Three copper straps in a 12 kV gas-filled switch repel each other in a short circuit and must be held apart. Datum: the switch's axis, which runs front to back; depth counts from the tank's outer face.

- Tank walls: inner faces at depths 4 and 475. The part may be fixed to both.
- Straps: upright, 40 wide across the axis and 8 thick, centred at depths 130, 240 and 350. Their feet are fixed up to 540 below the axis. They can be held from the left, from 215 to 45 below it.
- Force: up to 4.5 kN per metre of strap, along the axis.
- The closing knives, 30 wide, end upright above the axis. They need a stop on their left edge.
- Keep clear of a shaft head of 50 diameter, to depth 45, and a bearing 40 high from depth 450.

360 a year.

The part touches live copper and the earthed tank, so it must insulate. It is cast epoxy, poured under vacuum to avoid voids. At 360 a year, one mould replaces the cutting and joining of several pieces.

Two rails, 45 x 25, run from wall to wall at 190 and 70 below the axis. Each has three grooves, 8.5 wide at the root, which take 15 mm of each strap's edge. The lower rail holds about 0.24 m of strap, or 1.1 kN. The draft leaves the rail 23.4 high at the grooves' mouths, and on a flank of 15 x 23.4 that is 3.1 N/mm² on average. But the force acts at the strap's middle, 12.5 from the flank's middle, and tilts the strap in its groove. That adds 1100 x 12.5 / (23.4 x 15² / 6) = 15.7, so the groove's mouth bears up to about 19 N/mm². Cast epoxy takes over 100.

A third rail, 70 above the axis, has its face 15 left of centre, exactly where the upright knives' edge arrives.

Two posts join the rails. They stand 28 or more from the axis, 3 clear of the shaft's head, and the rear one ends at depth 425, 25 before the bearing.

The rails end at depth 474. The walls are 471 apart, and rails of that length would leave nothing for tolerance or adhesive. These are 470 long, and are bonded to both walls with a gap-filling epoxy. With the draft on their ends, it fills up to 0.8 at the front and 1 to 1.8 at the back.

Without draft or inner radii, the part would grip its mould over a depth of 45 and could crack at the corners. It has 1° of draft, taken off the part toward the right, which opens the grooves to 9 at their mouths. It also has radii of 3 where posts meet rails and on the frame's outer corners, and of 0.5 in the grooves.

The model, in OpenSCAD:

```openscad
// Strap brace. From the tank's face to its back: two grooved rails hold a way's straps against 4.5 kN/m, and a third stops the closing knives.

$fn = 96;
eps = 0.01;

function span(size, middle = 0) = [middle - size / 2, middle + size / 2];

function row(count, pitch, middle = 0) =
    [for (k = [0 : count - 1]) middle + (k - (count - 1) / 2) * pitch];

GAS_D = 480;
GAS_T = 5;
FACE_T = 4;
PHASE_PITCH = 110;
PHASE_Y = row(3, PHASE_PITCH, GAS_D / 2);
CONTACT_T = 8;
CONTACT_W = 40;
BRACE_X = [-50, -5];
BRACE_H = 25;
BRACE_Z = [-190, -70];
BRACE_STOP_Z = 70;
KNIFE_W = 30;
BEARING_BAR_T = 25;
DRIVE_HEAD_D = 50;
SPACER_PLAY = 0.5;
BOND_GAP = 1;  // at the tank's back, for tolerance and adhesive
DRAFT = 1;  // degrees; the part leaves its mould toward the left
FRAME_R = 3;
GROOVE_R = 0.5;

back = GAS_D - GAS_T;
post_face = -DRIVE_HEAD_D / 2 - 3;
rear_post = back - BEARING_BAR_T - 2 * BRACE_H;
levels = concat(BRACE_Z, [BRACE_STOP_Z]);
gaps = [for (k = [0, 1]) [span(BRACE_H, levels[k])[1], span(BRACE_H, levels[k + 1])[0]]];  // between the rails

// How far the draft moves a face over a length.
function drawn(length) = length * tan(DRAFT);

// A box between the given faces, each pair from low to high.
module block(xs, ys, zs) {
    translate([xs[0], ys[0], zs[0]])
        cube([xs[1] - xs[0], ys[1] - ys[0], zs[1] - zs[0]]);
}

// A box with rounded corners between the faces given at its left end; toward the right the draft widens it (way 1) or narrows it (way -1).
module drafted(xs, ys, zs, way) {
    length = xs[1] - xs[0];
    hull()
        for (y = [ys[0] + FRAME_R, ys[1] - FRAME_R], z = [zs[0] + FRAME_R, zs[1] - FRAME_R])
            translate([xs[0], y, z])
                rotate([0, 90, 0])
                    cylinder(h = length, r1 = FRAME_R, r2 = FRAME_R + way * drawn(length));
}

// A trough along Z, with its bottom at x and rounded there; the draft opens it toward the right.
module trough(x, width, r, length) {
    reach = 2 * (BRACE_X[1] - x);
    mouth = width / 2 + drawn(reach);
    linear_extrude(height = length, center = true)
        offset(r = r)
            offset(delta = -r)
                polygon([[x, -width / 2], [x + reach, -mouth], [x + reach, mouth], [x, width / 2]]);
}

// One frame, from which the room between rails and posts is cut.
difference() {
    drafted(BRACE_X, [FACE_T, back - BOND_GAP], [span(BRACE_H, levels[0])[0], span(BRACE_H, levels[2])[1]], -1);
    for (zs = gaps) {
        for (ys = [[FACE_T + BRACE_H, rear_post], [rear_post + BRACE_H, GAS_D + FRAME_R]])
            drafted([BRACE_X[0] - eps, BRACE_X[1] + eps], ys, zs, 1);
        // Down to the posts' faces.
        translate([0, GAS_D / 2, (zs[0] + zs[1]) / 2])
            rotate([90, 0, 0])
                trough(post_face, zs[1] - zs[0] + 2 * drawn(post_face - BRACE_X[0]) + 2 * eps, FRAME_R, GAS_D);
    }
    // The straps' grooves.
    for (y = PHASE_Y, z = BRACE_Z)
        translate([0, y, z])
            trough(span(CONTACT_W + 1)[0], CONTACT_T + SPACER_PLAY, GROOVE_R, BRACE_H + 2 * eps);
    // Down to the face that stops the knives.
    block([-KNIFE_W / 2, BRACE_X[1] + eps], [0, GAS_D], [0, BRACE_STOP_Z + BRACE_H]);
}
```
